Cooling water enters and leaves a weld gun's hollow arm at its tail. This head connects two hoses to the hollow bolt that holds it there.

Measured from the arm's end face:

- Bolt: 15.95 mm shank through the head, bolt head at 40 mm. Cross holes of 6 mm at 12 mm (return) and 28 mm (supply). The bolt may stop at any angle.
- A 16 × 2 O-ring seals each end, against the arm and the bolt's head.
- Hose fittings: one G1/4 at each height, on opposite sides; thread 7 mm long, hexagon 17 mm across flats.
- It must be held still while the bolt is tightened.
- Water at up to 4 bar; spatter outside.
- Room: 50 mm across.
- Number: 600 a year.

Since the bolt's angle is left to chance, each port opens into a ring-shaped gallery. The galleries are 25 mm in diameter and 10 mm long, centred on the cross holes. The 6 mm land between them fits the bolt closely, so little water takes the short cut.

That makes a turned part: a 16 mm bore, two galleries and, at each end, a recess 1.6 mm deep for the O-ring. The length is 40 mm, as the bolt demands. A diameter of 45 mm leaves enough wall for the G1/4 threads; each port has a 20 mm spot face for its fitting.

Two flats, 41 mm apart, are milled between the ports for a spanner. Brass C360 cuts freely and doesn't rust, and nickel plating protects the outside.

CAD program (OpenSCAD, mm):

```openscad
// Water head.

$fn = 96;
eps = 0.01;

WATER_D = 45;
WATER_AF = 41;
WATER_L = 40;
WATER_PORT_Z = [12, 28];
WATER_PORT_R = 20;
BANJO_D = 16;
RING_CORD = 2;
RING_DEPTH = 1.6;
G14 = [13.16, 1.337];  // diameter, pitch
CHAMFER = 1;

RING_RECESS = BANJO_D + 2.4 * RING_CORD;
GALLERY_D = 25;  // water runs round the bolt, however it is clocked
GALLERY_L = 10;

PORT_DEPTH = 14;
PORT_RUN = WATER_D / 2 - 4;  // the drill's depth
PORT_CORE = round((G14[0] - G14[1]) * 20) / 20;  // the drill's diameter
PORT_SEAT = [20, WATER_D / 2 - WATER_PORT_R];  // counterbore: diameter, depth

// The sketch (r, z) that the head is revolved from.
module half_section() {
    a = BANJO_D / 2;
    b = WATER_D / 2;
    difference() {
        polygon([
            [a, 0], [b - CHAMFER, 0], [b, CHAMFER],
            [b, WATER_L - CHAMFER], [b - CHAMFER, WATER_L], [a, WATER_L]
        ]);
        for (z = [-eps, WATER_L - RING_DEPTH])
            translate([0, z])
                square([RING_RECESS / 2, RING_DEPTH + eps]);
        for (z = WATER_PORT_Z)
            translate([0, z - GALLERY_L / 2])
                square([GALLERY_D / 2, GALLERY_L]);
    }
}

// What a tapped port takes away, from its mouth along +z.
module water_port() {
    translate([0, 0, -eps])
        cylinder(d = PORT_SEAT[0], h = PORT_SEAT[1] + eps);
    cylinder(d = G14[0], h = PORT_DEPTH);
    cylinder(d = PORT_CORE, h = PORT_RUN);
}

difference() {
    rotate_extrude()
        half_section();

    // flats
    for (s = [1, -1])
        translate([0, s * (WATER_AF + WATER_D) / 2, WATER_L / 2])
            cube([WATER_D + 2, WATER_D, WATER_L + 2], center = true);

    for (i = [0, 1]) {
        s = [1, -1][i];
        translate([s * WATER_D / 2, 0, WATER_PORT_Z[i]])
            rotate([0, -s * 90, 0])
                water_port();
    }
}
```
